Under a spraying drone the tank and battery rails hang from the legs, and this bracket makes the link at two of them.

Datum: the leg's axis, 4 mm above the tank's flat roof; x points outward, y along the aircraft and away from its middle, z up.

- **Leg:** 18 mm tube without a hole here, leaning 19°, its top inward.
- **Tank:** M5 threaded insert, flush with the roof, at x = -41.7, y = -31.
- **Rail:** flat plate lying on your part and covering the tank's screw. It has a 4.5 mm hole at x = -30.7, y = -18 for an M4 screw from above.

In a full-thrust climb the tank pulls down with 63 N and the rail pushes down with 22 N. Height must be adjustable at assembly. Outdoors, with crop chemicals. 400 a year.

Since the leg has no hole and the height is set at assembly, the bracket grips it as a slit collar with an M4 pinch screw. An arm turns in from the collar to both screw points, which lie on its centre line.

I mill it from 8 mm 6061 plate, anodised. The bore is drilled at 19° in a jig. The slant eats into the collar, so I make it 28 mm across, which leaves about 3 mm at the thinnest place.

The arm is 16 mm wide. At its elbow the moment is 63 x 41 + 22 x 24 = 3,100 N mm, on a section modulus of 171 mm³: 18 MPa. Stiffness matters more here, because the tank must not swing.

The rail has to lie flat over the tank's screw, so that head is sunk 3 mm. The rail's own M4 screw goes into a thread in the arm, and comes off without loosening the tank.

The model, in build123d:

```python
"""Tank bracket B."""

import math
from build123d import *

TUBE_D = 18
TRACK, LEG_Y, LEAN = 484, 121, 19
FOAM_D = 36
SKID_Z = FOAM_D / 2
SIN, COS = math.sin(math.radians(LEAN)), math.cos(math.radians(LEAN))
TANK_TOP = 311
INSERT_AT = (98, 90)
BRACKET_T, BRACKET_W, BRACKET_D, BRACKET_ELBOW, BRACKET_BLEND = 8, 16, 28, 15.5, 4.5
BRACKET_EAR, BRACKET_PINCH, BRACKET_SLIT, BRACKET_SINK = (22, 14), 17, 2, (10.5, 3)
BRACKET_Z = TANK_TOP + BRACKET_T / 2
BRACKET_X = TRACK / 2 - (BRACKET_Z - SKID_Z) * SIN / COS
RAIL_SCREW_AT = (109, 103)
CLEAR = {3: 3.4, 4: 4.5, 5: 5.5}
FOOT = (Align.CENTER, Align.CENTER, Align.MIN)
CUT = Mode.SUBTRACT


def rod(d, start, way, length, mode=Mode.ADD):
    with Locations(Plane(start, z_dir=way)):
        Cylinder(d / 2, length, align=FOOT, mode=mode)


def hole(d, start, way, depth):
    rod(d, start, way, depth, CUT)


def block(x, y, z, mode=Mode.ADD):
    """A box between the limits x, y and z."""
    with Locations((min(x), min(y), min(z))):
        Box(*(abs(b - a) for a, b in (x, y, z)), align=Align.MIN, mode=mode)


def both(size):
    return -size / 2, size / 2


def bracket_point(at, hand):
    """A point of the tank's roof, from the leg's axis."""
    return at[0] - BRACKET_X, hand * (LEG_Y - at[1])


def bracket_outline(hand):
    """A collar with an ear outward, and an arm that turns in over the tank."""
    eye = bracket_point(INSERT_AT, hand)
    with BuildSketch() as outline:
        Circle(BRACKET_D / 2)
        Rectangle(*BRACKET_EAR, align=(Align.MIN, Align.CENTER))
        SlotCenterPoint(((eye[0] - BRACKET_ELBOW) / 2, eye[1] / 2), eye, BRACKET_W)
        fillet([v for v in outline.vertices() if abs(math.hypot(v.X, v.Y) - BRACKET_D / 2) < 0.01], BRACKET_BLEND)
    return outline.sketch


UP_THE_LEG = Vector(-SIN, 0, COS)


def tank_bracket(hand):
    """The tank hangs under it on a sunk screw; the rail lies on top, on a screw of its own."""
    top = BRACKET_T / 2
    with BuildPart() as bracket:
        extrude(bracket_outline(hand), top, both=True)
        hole(TUBE_D, UP_THE_LEG * -BRACKET_D, UP_THE_LEG, 2 * BRACKET_D)
        block((0, BRACKET_D), both(BRACKET_SLIT), both(BRACKET_T), CUT)
        hole(CLEAR[4], (BRACKET_PINCH, 0, 0), (0, -hand, 0), BRACKET_D)
        hole(4, (BRACKET_PINCH, 0, 0), (0, hand, 0), BRACKET_D)
        with Locations((*bracket_point(INSERT_AT, hand), top)):
            CounterBoreHole(CLEAR[5] / 2, BRACKET_SINK[0] / 2, BRACKET_SINK[1])
        with Locations((*bracket_point(RAIL_SCREW_AT, hand), top)):
            Hole(2)
    return bracket.part


with BuildPart() as bracket:
    add(tank_bracket(1))
    mirror(about=Plane.XZ, mode=Mode.REPLACE)

result = bracket.part
```
